Each of the two legs of a reach truck has a gap of 60 mm between its rail's web and the outer side plate, both 20 mm steel. A 25 mm bottom plate closes the gap below. Design the piece that closes it above and so makes the leg a box.

Measure from the leg's root. The gap is free for 1,025 mm, up to the wheel housing. Leads run on the bottom plate and need 40 mm of height. In the right leg a drag chain 54 mm wide lies on your piece as far as about 900 mm. Its fixed end has a 3 mm foot for two M6 screws on the centre line, at 265 and 285 mm.

The load wheel pushes up with 31 kN, 70 mm outside the rail's web, and so twists the leg. Indoor, dusty. 300 a year.

The twist is 31 kN × 70 mm = 2.2 kN m. If the small box under this plate took all of it, its enclosed area of about 80 × 57 mm would give 2.2 × 10⁶/(2 × 4,600) = 240 N/mm round the wall. In 10 mm plate that is 24 MPa, so strength leaves plenty in hand.

The thickness also suits the chain's screws. An M6 × 12 through the 3 mm foot reaches 9 mm deep and does not come out over the leads.

The piece is a plain strip of S355, 60 × 1,020 × 10 mm, laser-cut, bevelled and tapped twice. It fills the gap for welding along both long edges and ends 5 mm short of the wheel housing. Square edges would leave the welds no room: the chain has only 3 mm free on each side, and a fillet about 6 mm wide would lift it and its foot off the plate. So both long upper edges have a 6 mm × 45° bevel, and the welds are laid in it and ground flush where the chain lies. Even if a weld misses the lowest 2 mm of the bevel, its throat of 4 mm carries the 240 N/mm with 60 MPa. Both legs get the same strip, tapped holes included, which saves a second part number.

The part in build123d (millimetres):

```python
"""Leg plate. y runs along the leg toward the wheel, with the leg's root at y = 560; z is up from the underside."""

from build123d import *

HALF = 600
SIDE_T = 20
INSIDE = HALF - SIDE_T
FLOOR_END = 560
RAIL_X = 520
LEG_PLATE_T, LEG_PLATE_END = 10, 1580
WELD_BEVEL = 6  # the welds lie in it, ground flush under the drag chain
CHAIN_WAY_Y = ((860, 1140), (1130, 1235))
CUT = Mode.SUBTRACT


def span(size):
    return -size / 2, size / 2


def moved(points, x, y):
    return [(x + u, y + v) for u, v in points]


def patch(x, y, radius=0, mode=Mode.ADD):
    with Locations((sum(x) / 2, sum(y) / 2)):
        if radius:
            RectangleRounded(x[1] - x[0], y[1] - y[0], radius, mode=mode)
        else:
            Rectangle(x[1] - x[0], y[1] - y[0], mode=mode)


def discs(points, d, mode=Mode.ADD):
    with Locations(*points):
        Circle(d / 2, mode=mode)


def holes(points, d):
    discs(points, d, CUT)


CHAIN_SCREWS = [(0, -35), (0, -15)]

with BuildPart() as part:
    with BuildSketch():
        patch(span(INSIDE - RAIL_X), (FLOOR_END, LEG_PLATE_END))
        holes(moved(CHAIN_SCREWS, 0, CHAIN_WAY_Y[0][0]), 6)
    extrude(amount=LEG_PLATE_T)
    chamfer(part.edges().filter_by(Axis.Y).group_by(Axis.Z)[-1], WELD_BEVEL)  # both long upper edges

result = part.part
```
